Payloads are bolted to a motion platform through its hollow top beams. Something must stop each screw from crushing the tube it passes through.

From the beam's underside, on the screw's axis:

- The beam is 50 mm high, with 4 mm walls and a 30 mm hole through both.
- A steel pad with an M16 thread lies directly below, at height 0. The payload's foot lies on top, at height 50 mm.
- The M16 screw is drawn to 60 kN. This force must go from foot to pad without loading the beam or its welds.
- The part is fixed in the beam by welding, and the top is then ground flush.
- Dry hall, painted frame.
- 120 a year.

A plain spacer, made 1 mm longer than the beam is nominally high and ground down level with it after welding, carries the clamp force straight down to the pad. It is turned from S235 bar, which welds to the beam.

The outside is 29.6 mm, an easy fit in the 30 mm hole. The bore is 17.5 mm and clears the M16 screw by 1.5 mm. The outer edge has a 1 mm chamfer at the bottom and a 2 mm chamfer at the top, which gives the weld a groove. In a beam of 50 mm, grinding takes 1 mm off the top, and both end faces then reach from 17.5 to 27.6 mm in diameter. The area of each is 358 mm², so 60 kN gives 168 MPa, under the 225 MPa yield of S235 bar over 16 mm thick.

The length of 51 mm is the size that matters: if the sleeve ended below the beam's top, the screw would pull on the tube walls first.

A hollow section of this size may be 0.5 mm too high; a sleeve of 50 mm would then end 0.5 mm below the beam's top, and the foot would bear on the wall and the weld. At 51 mm the sleeve stands 0.5 mm proud even there, and after welding its end is ground down level with the beam. The top chamfer is 2 mm because one of 1 mm would lie wholly above a 50 mm beam, and leave the weld no groove. In the highest beam the grinding leaves an end face out to 26.6 mm, and 190 MPa, still under the yield.

The part in CadQuery (millimetres):

```python
"""Payload sleeve. A spacer through the beam: the payload's bolt draws it down on the pad, and loads no weld."""

import cadquery as cq

TOP_H = 50
SLEEVE_D = 30
SLEEVE_BORE = 17.5
EDGE = 1  # chamfers
GRIND = 1  # extra length, ground down level with the beam after welding; the top chamfer is deeper by as much


def half_section(points):
    """The section of a turned piece about z, from (diameter, height) corners."""
    return cq.Workplane("XZ").polyline([(d / 2, z) for d, z in points]).close()


SLEEVE_OUTSIDE = [(SLEEVE_D - 0.4 - 2 * EDGE, 0), (SLEEVE_D - 0.4, EDGE), (SLEEVE_D - 0.4, TOP_H - EDGE), (SLEEVE_D - 0.4 - 2 * (EDGE + GRIND), TOP_H + GRIND)]

result = half_section([(SLEEVE_BORE, 0), *SLEEVE_OUTSIDE, (SLEEVE_BORE, TOP_H + GRIND)]).revolve(360, (0, 0, 0), (0, 1, 0))
```
